The front bearing of a servo motor sits in an aluminium hub and must not move along the shaft. This part holds its outer ring from behind. Distances are from the hub's rear face.
- Bearing: 85 mm outside, standing 1.7 mm out of the hub; only its outer ring, from 73 mm diameter outward, may be touched.
- Hub: 120 mm outside. Three M4 screws come through it on a 105 mm circle, at 30°, 150° and 270°, and reach 7.9 mm past its face.
- A 4 mm dowel stands 4 mm out of the hub on the same circle, at 90°.
- A 52 mm shaft shoulder passes through the middle; coil heads begin beyond 10 mm.
- Thrust: 300 N rearward, at about 100 °C.
- The rotor hides this part while the screws go in, so it must find its own place.
- 400 a year.

A flat steel ring does this job. Its blank is laser cut from S355, then faced and bored in one chucking and zinc plated. Steel also gives sound M4 threads in 6 mm of thickness, so no nuts are needed behind it, where nobody can reach.

The ring is 117 mm outside. A seat 85.2 mm wide and 1.5 mm deep drops over the bearing and centres the ring. A 4.5 mm hole over the dowel then turns it until the threads meet the screws.

The bearing stands out 1.7 mm and the seat is 1.5 mm deep, so the ring stays 0.2 mm off the hub and the screws always clamp the bearing. Tightened to 2.5 N m, each M4 pulls about 3 kN, against a thrust of 300 N in all. The 78 mm bore touches only the outer ring.

CAD program (FreeCAD, mm):

```python
"""Bearing retainer. z = 0 is its face toward the hub, 0.2 mm behind the hub's rear face; z runs rearward."""

from math import cos, radians, sin
import FreeCAD as App
import Part
from FreeCAD import Vector

CLEAR = {3: 3.4, 4: 4.5, 5: 5.5, 6: 6.6}
EDGE_BREAK = 0.4
RETAINER_PCD, RETAINER_SCREW_ANGLE = 105, 30
FRONT_OD = 85
FRONT_SHOULDER_D = 78
RETAINER_D, RETAINER_T, RETAINER_SEAT, RETAINER_SEAT_L = 117, 6, FRONT_OD + 0.2, 1.5  # the seat centres it on the bearing
RETAINER_DOWEL_ANGLE = 90


def polar(radius, angle):
    return (radius * cos(radians(angle)), radius * sin(radians(angle)))


def bolt_circle(radius, count, first):
    return [polar(radius, first + k * 360 / count) for k in range(count)]


def half_section(corners):
    """Face in the XZ plane from turned corners (diameter, z)."""
    points = [Vector(d / 2, 0, z) for d, z in corners]
    return Part.Face(Part.makePolygon(points + points[:1]))


RETAINER_SCREWS = bolt_circle(RETAINER_PCD / 2, 3, RETAINER_SCREW_ANGLE)
RETAINER_DOWEL = polar(RETAINER_PCD / 2, RETAINER_DOWEL_ANGLE)

section = half_section([(RETAINER_D, 0), (RETAINER_D, RETAINER_T), (FRONT_SHOULDER_D, RETAINER_T), (FRONT_SHOULDER_D, RETAINER_SEAT_L),
                        (RETAINER_SEAT, RETAINER_SEAT_L), (RETAINER_SEAT, EDGE_BREAK), (RETAINER_SEAT + 2 * EDGE_BREAK, 0)])
retainer = section.revolve(Vector(0, 0, 0), Vector(0, 0, 1), 360)

holes = [Part.makeCylinder(4 / 2, RETAINER_T + 2, Vector(x, y, -1)) for x, y in RETAINER_SCREWS]
holes.append(Part.makeCylinder(CLEAR[4] / 2, RETAINER_T + 2, Vector(*RETAINER_DOWEL, -1)))
retainer = retainer.cut(holes)

result = retainer
Part.show(result)
```
